This piece stands on a robot's chassis. It holds the top of the coil spring that presses a drive wheel to the floor, and it limits how far the wheel can rise. Heights are from the chassis's top face.

- Chassis: 6 mm steel with one M6 thread on the guide's axis.
- Spring: 42 mm outside, 2.8 mm wire. Its upper end sits at 89 mm and must stay centred. It pushes up with 64 N, and 85 N at full rise.
- Moving tab: its top is at 31 mm, and the spring stands on it. Its 27 × 13 mm slot surrounds the guide and shifts about 6 mm each way lengthwise.
- Rubber buffer ring: 22 mm outside, 10.2 mm bore, 8 mm high. Its lower face belongs at 48.6 mm and takes up to 200 N upward. An equal ring lies on the chassis, round the guide's foot.
- 400 a year, indoors.

Three heights matter here: the chassis, the buffer and the spring's seat. Turning them on one piece of free-cutting steel fixes all three without a stack of washers and tubes. Zinc plating protects it.

The guide is a sleeve 94 mm long with a 6.6 mm bore. One M6 × 100 screw clamps it to the chassis and uses the plate's full 6 mm of thread. The lower shank is 10 mm across, which leaves 1.5 mm each side in the slot's width.

At 56.6 mm the shank steps out to a 22 mm collar that backs the whole buffer. At the top, a 44 mm head covers the spring's end, and a 35 mm spigot reaches 4 mm into its 36.4 mm inside diameter. Springs of this size are commonly coiled to ±0.6 mm on diameter, and one that is 35.8 mm inside would not go over a 36 mm spigot. At 35 mm the tightest spring has 0.8 mm of play, and the loosest, at 37 mm, stays within 1 mm of centre.

Spring and buffer together pull up with about 285 N. On the screw's 20 mm² that is 14 MPa.

The model, in OpenSCAD:

```openscad
// Spring guide. A sleeve on an M6 screw: its head seats and centres the spring, its collar backs the buffer that ends the wheel's rise.

$fn = 96;

PLATE = 6;
CLEAR_M6 = 6.6;
CHASSIS_Z = 69;
CHASSIS_TOP = CHASSIS_Z + PLATE;
TAB_Z = 100;
SPRING_FITTED = 58;
SPRING_Z = TAB_Z + PLATE;
GUIDE_D = 10;
GUIDE_STOP_D = 22;
GUIDE_HEAD_D = 44;
GUIDE_HEAD_T = 5;
GUIDE_STOP_Z = 131.6;
GUIDE_SPIGOT_D = 35;  // enters the tightest spring, 35.8 inside
GUIDE_SPIGOT_H = 4;
GUIDE_L = SPRING_Z + SPRING_FITTED + GUIDE_HEAD_T - CHASSIS_TOP;
CHAMFER = 0.6;

module guide() {
    stop_z = GUIDE_STOP_Z - CHASSIS_TOP;
    head_z = GUIDE_L - GUIDE_HEAD_T;
    spigot_z = head_z - GUIDE_SPIGOT_H;

    rotate_extrude()
        polygon([
            [CLEAR_M6 / 2, 0],
            [GUIDE_D / 2 - CHAMFER, 0],
            [GUIDE_D / 2, CHAMFER],
            [GUIDE_D / 2, stop_z],
            [GUIDE_STOP_D / 2, stop_z],
            [GUIDE_STOP_D / 2, spigot_z],
            [GUIDE_SPIGOT_D / 2, spigot_z],
            [GUIDE_SPIGOT_D / 2, head_z],
            [GUIDE_HEAD_D / 2, head_z],
            [GUIDE_HEAD_D / 2, GUIDE_L - CHAMFER],
            [GUIDE_HEAD_D / 2 - CHAMFER, GUIDE_L],
            [CLEAR_M6 / 2, GUIDE_L]
        ]);
}

guide();
```
